Each end of a breather's clear gel tube has to be sealed against an aluminium cap and kept central in it. The same part goes at both ends: 40,000 a year.

Measure from the cap's flat floor. The tube is 75 mm outside and 71 mm inside, and its squared end, with a 0.3 mm chamfer outside, stops 2.75 mm from the floor. That gap is fixed by metal stops. The cap's rim stands 5.5 mm above the floor and is 81.9 to 82.4 mm across inside, after coating. A 1 mm radius fills the corner between rim and floor. The clamp can give up to about 1 kN at each end.

The joint must hold 10 kPa of air, outdoors at -10 to +40 °C, for ten years. Traces of transformer oil may reach it. The gap can vary by about 0.2 mm from one unit to the next.

Nitrile rubber, 60 Shore, stands the oil. Compression moulding gives the ring its section in one step, parted so that the flash stays off the sealing faces.

The section is an L. Its flange is 3.5 mm thick, so a 2.75 mm gap squeezes it by 0.75 mm, or 21%. With 0.2 mm of scatter the squeeze stays between about 16 and 27%. I estimate 750 N for this, or 1.6 MPa under the tube's end, within what the clamp can give.

The flange's bore is 68 mm, 1.5 mm inside the tube's wall, so the whole end lands on rubber.

The collar centres the tube. Its bore is 75 mm, the tube's own size, so it isn't stretched. Outside it is 81.2 mm, which leaves 0.7 to 1.2 mm across in the rim for the rubber to bulge. It stands 7.5 mm from the floor, 2 mm above the rim, and so keeps the tube off the metal. The outer edge at the floor and both edges at the collar's top are rounded to 1.2 mm.

The model, in FreeCAD:

```python
"""Gasket."""

import FreeCAD as App
import Part
from FreeCAD import Vector

TUBE_D = 75
GASKET_D, GASKET_H, GASKET_R = 81.2, 7.5, 1.2  # its collar centres the tube unstretched, in a coated rim of 81.9 to 82.4
GASKET_BORE = 68
GASKET_T = 3.5


def circles(shape, *places):
    return [
        e
        for e in shape.Edges
        if isinstance(e.Curve, Part.Circle)
        and any(abs(e.Curve.Radius - r) < 1e-4 and abs(e.Curve.Center.z - z) < 1e-4 for r, z in places)
    ]


bore, collar, outer = GASKET_BORE / 2, TUBE_D / 2, GASKET_D / 2
gasket = Part.makeCylinder(outer, GASKET_H)
gasket = gasket.cut(Part.makeCylinder(bore, GASKET_H))
gasket = gasket.cut(Part.makeCylinder(collar, GASKET_H - GASKET_T, Vector(0, 0, GASKET_T)))
rounded = (outer, 0), (outer, GASKET_H), (collar, GASKET_H)
gasket = gasket.makeFillet(GASKET_R, circles(gasket, *rounded))

result = gasket
Part.show(result)
```
